A prosthetic foot's sole is made of chains of links 11.5 mm wide, and this is one 5.75 mm half of the link at the toe tip, joined to its other half by two M2.5 × 8 screws 9.5 mm apart. Measured from the rear screw, a 1.5 mm cord on the mid-plane ends in an eye round a 4 × 9.4 mm cross pin 4.75 mm ahead and 3.6 mm below, the ground lies 10 mm below, the next link's flat face meets this one 7 mm behind, and that link offers a pocket 5 mm wide, centred 9.2 mm behind and 0.3 mm above, to keep the two in line, and in each side a step 1.3 mm deep that reaches to 8.6 mm behind. The cord pulls with 400 N at each step and 1.1 kN at worst, a rubber elastic with a 3.8 mm cone is anchored 5.6 mm above the screw and 3 mm from the mid-plane, the joint bends 25 degrees, and 100 halves are needed a year for wet, gritty ground.

The pin's seat decides this part. Each half holds the pin over 3.5 mm beside the cord's channel, so 1.1 kN gives 550 / (3.5 × 4) = 39 MPa, and 400 N gives 14. PA12 stands that, though the worst case leaves little in hand. The seat is a blind hole, so the closed link traps the pin.

Sintering suits 100 a year of a shape with a blind seat, a curved cord channel and an elastic's pocket, and needs no mould.

At the rear the cord leaves over a hump of 14 mm radius. This half reaches across the whole channel there, so the cord meets no seam. A tooth 2.25 mm deep from the mid-plane enters the next link's pocket, and a 1.1 mm side wall laps over that link. The toe is rounded by 9 mm below. One 2 mm peg locates the other half, and the screw heads sink into 5 mm counterbores.

CAD program (build123d, mm):

```python
"""Tip link head half."""

import functools
import math
from build123d import *

LINK_W = 11.5
HALF_W = LINK_W / 2
FACE = 7
TIP_SPAN = 9.5
PAD_Z = -10
NOSE_R, NOSE_Z = 2, -4  # the links roll on these noses, just under the tendon, so that its pull holds the toes straight
TOOTH_ROOT, TOOTH_ROOT_R, TOOTH_TIP, TOOTH_TIP_R, TOOTH_HALF_W = (6.5, 0.8), 1.7, (9.2, 0.3), 1.4, 2.25  # from a link's rear screw; it keeps the next link in line
PRINT_PLAY = 0.25
LUG_END_R = 1.2
LINK_EDGE_R = 0.6
FLANGE_R = 8.3
FLANGE_T = 1.1
LUG_Y, LUG_Z, LUG_R, LUG_BORE = 3, 5.6, 2.75, 2.7
LUG_TOP = LUG_Z + LUG_R
CONE_ROOM = 4.1
LINK_SCREW_HOLE = 2.7
HEAD_BORE = 5
HEAD_DEPTH = 2.7
NUT_AF = 5.15
NUT_DEPTH = 2.8
PEG_D, PEG_L = 2, 1.2  # pegs on the head half locate the nut half
TENDON_D = 1.5
SLOT_HALF_W, SLOT_FLOOR, SLOT_ROOF = 1.2, -4.35, -2.3  # the tendon's channel under the screws
TENDON_Z = SLOT_FLOOR + TENDON_D / 2
FAIRLEAD_R, FAIRLEAD_X, FAIRLEAD_ANGLE, LIP_X = 14, 4, 13, 2  # the tendon leaves over a hump in the link's rear end, on a lip of the head half that has no seam
STOP_D = 4
STOP_L = 9.4
STOP_AT = (-TIP_SPAN / 2, TENDON_Z)
EYE_HALF_W = 1
CONE_L = 3.4
TAIL_L = 2.2


def polar(centre, r, angle):
    return centre[0] + r * math.cos(math.radians(angle)), centre[1] + r * math.sin(math.radians(angle))


def shifted(a, b):
    return a[0] + b[0], a[1] + b[1]


def bearing(a, b):
    return math.degrees(math.atan2(b[1] - a[1], b[0] - a[0]))


def roller(centre, r):
    """A circle that an outline wraps round; with a negative radius it lies outside the outline."""
    return *centre, r, "wrapped"


def tangent(a, ra, b, rb):
    """The slope of the line that touches two circles, which lie to its left if their radii are positive."""
    return bearing(a, b) + math.degrees(math.asin((ra - rb) / math.dist(a[:2], b[:2])))


def outline(*corners):
    """A closed profile through sharp corners (x, z), rounded corners (x, z, radius) and rollers."""
    pairs = list(zip(corners, corners[1:] + corners[:1]))
    sense = math.copysign(1, sum(a[0] * b[1] - a[1] * b[0] for a, b in pairs))
    radius = lambda c: sense * c[2] if len(c) == 4 else 0
    slopes, bends = [tangent(a, radius(a), b, radius(b)) for a, b in pairs], []
    for c, come, go in zip(corners, slopes[-1:] + slopes, slopes):
        if r := radius(c):
            turn = (go - come) % math.copysign(360, r)
            bends.append([polar(c, r, come + turn * k / 2 - 90) for k in range(3)])
        elif len(c) == 3:
            turn = (go - come + 180) % 360 - 180
            r = math.copysign(c[2], turn)
            centre = polar(c, r / math.cos(math.radians(turn / 2)), come + turn / 2 + 90)
            bends.append([polar(centre, r, come + turn * k / 2 - 90) for k in range(3)])
        else:
            bends.append([c])
    with BuildSketch() as sketch:
        with BuildLine():
            for bend, following in zip(bends, bends[1:] + bends[:1]):
                if len(bend) == 3:
                    ThreePointArc(*bend)
                Line(bend[-1], following[0])
        make_face()
    return sketch.sketch


def prism(sketch, y0, y1, mode=Mode.ADD):
    """Extrudes a side-view sketch from y0 to y1."""
    extrude(Plane.XZ.offset(-y0) * sketch, amount=y1 - y0, dir=(0, 1, 0), mode=mode)


def rod_x(x0, x1, y, z, d, mode=Mode.ADD):
    with Locations(Pos((x0 + x1) / 2, y, z) * Rot(0, 90, 0)):
        Cylinder(d / 2, abs(x1 - x0), mode=mode)


def rod_y(centres, y0, y1, d, mode=Mode.SUBTRACT):
    with Locations(*[Pos(x, (y0 + y1) / 2, z) * Rot(90, 0, 0) for x, z in centres]):
        Cylinder(d / 2, abs(y1 - y0), mode=mode)


def block(xs, ys, zs, mode=Mode.ADD):
    with Locations((sum(xs) / 2, sum(ys) / 2, sum(zs) / 2)):
        Box(*(abs(b - a) for a, b in (xs, ys, zs)), mode=mode)


def link_blank(part, profile):
    prism(profile, -HALF_W, 0)
    fillet(part.faces().sort_by(Axis.Y)[0].edges(), LINK_EDGE_R)


def link_end(screw, way, top=LUG_TOP):
    """Corners of a link's end: the top of its flat face, and the nose under it."""
    return shifted(screw, (way * FACE, top)) + (LUG_END_R,), roller(shifted(screw, (way * (FACE - NOSE_R), NOSE_Z)), NOSE_R)


def along_link(section, x0, x1, screw, up):
    """Cuts a (y, z) section, given for a lug on top, from x0 to x1."""
    profile = outline(*[(y, screw[1] + up * z, *r) for y, z, *r in section])
    extrude(Plane.YZ.offset(min(x0, x1)) * profile, amount=abs(x1 - x0), dir=(1, 0, 0), mode=Mode.SUBTRACT)


def lug(screw, way, up=1, room=CONE_L + TAIL_L + 1, roofed=False):
    """The eye for an elastic, from the screw to the joint's face, and the pocket behind it for cone and tail."""
    x, wall, floor, far = screw[0], CONE_ROOM / 2 - LUG_Y, LUG_Z - CONE_ROOM / 2, 12
    rod_x(x - way, x + way * (FACE + 1), -LUG_Y, screw[1] + up * LUG_Z, LUG_BORE, Mode.SUBTRACT)
    roof = (wall, floor + CONE_ROOM, 2) if roofed else (wall, far)
    along_link([(-far, floor), (wall, floor, 2), roof, (-far, roof[1])], x, x - way * room, screw, up)
    if not roofed:
        side, top = -HALF_W - 0.1, LUG_TOP + 0.1
        along_link([(side, floor), (side, top, LUG_R + 0.2), (-1, top), (-1, far), (-far, far), (-far, floor)], x - way, x + way * (FACE + 1), screw, up)


def flange(screw, up=1, depth=4.9):
    """The side wall on a link's rear end."""
    x, z = screw
    with BuildSketch(mode=Mode.PRIVATE) as wall:
        with Locations(screw):
            Circle(FLANGE_R)
        add(outline(*[(x + u, z + up * v) for u, v in ((0, 1.2), (7.4, 1.2), (9.5, -1), (9.5, -depth), (0, -depth))]), mode=Mode.INTERSECT)
    prism(wall.sketch, -HALF_W, -HALF_W + FLANGE_T)


def tooth(screw):
    prism(outline(roller(shifted(screw, TOOTH_ROOT), TOOTH_ROOT_R), roller(shifted(screw, TOOTH_TIP), TOOTH_TIP_R)), -TOOTH_HALF_W, 0)


def fairlead(screw, way):
    """The floor of the tendon's channel, from under a screw over the hump and out of the link's end."""
    apex = FAIRLEAD_X, SLOT_FLOOR + FAIRLEAD_R / math.cos(math.radians(FAIRLEAD_ANGLE)) - FAIRLEAD_R
    return [(screw[0] + way * u, screw[1] + v, *r) for u, v, *r in (polar(apex, -FAIRLEAD_X, FAIRLEAD_ANGLE), (*apex, FAIRLEAD_R), polar(apex, 5, -FAIRLEAD_ANGLE))]


def mouth(screw, way):
    """Corners of the tendon's channel at a link's end, from its floor round to its roof under the screw."""
    floor = fairlead(screw, way)
    return [*floor, (floor[-1][0], screw[1] + SLOT_ROOF), shifted(screw, (0, SLOT_ROOF))]


def tendon_slot(*corners):
    prism(outline(*corners), -SLOT_HALF_W, 0, Mode.SUBTRACT)


def lip(profile, screw, way, nuts):
    """Under a fairlead the head half reaches across the whole channel, and the nut half stands back."""
    start, hump, end = fairlead(screw, way)
    xs, zs = (screw[0] + way * (LIP_X - PRINT_PLAY * nuts), end[0]), (-12, screw[1] + SLOT_ROOF)
    if nuts:
        block(xs, (-SLOT_HALF_W, 0), zs, Mode.SUBTRACT)
    else:
        with BuildSketch(mode=Mode.PRIVATE) as ledge:
            add(profile)
            for corners in ([(start[0], zs[0]), start, hump, end, (end[0], zs[0])], [(xs[0], zs[0]), (xs[0], zs[1]), (xs[1], zs[1]), (xs[1], zs[0])]):
                add(outline(*corners), mode=Mode.INTERSECT)
        prism(ledge.sketch, 0, SLOT_HALF_W - 0.1)


def fastenings(screws, pegs, nuts):
    """A head half has the counterbores and pegs, a nut half the hexagon pockets and the pegs' sockets."""
    if nuts:
        rod_y(pegs, -PEG_L - PRINT_PLAY, 0, PEG_D + PRINT_PLAY)
        for screw in screws:
            prism(outline(*[polar(screw, NUT_AF / math.sqrt(3), a) for a in range(30, 390, 60)]), -HALF_W, -HALF_W + NUT_DEPTH, Mode.SUBTRACT)
    else:
        rod_y(pegs, 0, PEG_L, PEG_D, Mode.ADD)
        rod_y(screws, -HALF_W, -HALF_W + HEAD_DEPTH, HEAD_BORE)
    rod_y(screws, -HALF_W, 0, LINK_SCREW_HOLE)


TIP_SCREWS = ((0, 0), (-TIP_SPAN, 0))


@functools.cache
def tip_half(nuts, side):
    rear, front = TIP_SCREWS
    nose, room = -TIP_SPAN - 5.6, CONE_L + TAIL_L + 0.4
    top, chin = link_end(rear, 1)
    profile = outline(top, (-6.5, LUG_TOP, 14), (nose, 3.2, 4), (nose, PAD_Z, 9), (-0.2, PAD_Z, 1.5), (1.4, -7.4), chin)
    with BuildPart() as part:
        link_blank(part, profile)
        lug(rear, 1, room=room)
        y, z = CONE_ROOM / 2 - LUG_Y - 0.1, LUG_Z - CONE_ROOM / 2 + 0.1
        loft([Plane.YZ.offset(x) * outline((y - out, z + rise, 1.9), (y - out, 12), (-12, 12), (-12, z + rise)) for x, out, rise in ((0.3 - room, 0, 0), (-room - 7.5, 4.5, 1))], ruled=True, mode=Mode.SUBTRACT)
        lip(profile, rear, 1, nuts)
        flange(rear)
        tooth(rear)
        tendon_slot(*mouth(rear, 1), (STOP_AT[0], SLOT_ROOF), (STOP_AT[0], SLOT_FLOOR - 1))
        prism(outline(roller(STOP_AT, STOP_D / 2 + TENDON_D + 0.2), (0, SLOT_FLOOR - 0.4), (0, TENDON_Z)), -EYE_HALF_W, 0, Mode.SUBTRACT)
        rod_y([STOP_AT], -(STOP_L + PRINT_PLAY) / 2, 0, STOP_D + PRINT_PLAY)
        fastenings(TIP_SCREWS, [(-12.3, -2.4)], nuts)
        if side > 0:
            mirror(about=Plane.XZ, mode=Mode.REPLACE)
    return part.part


result = tip_half(nuts=False, side=-1)
```
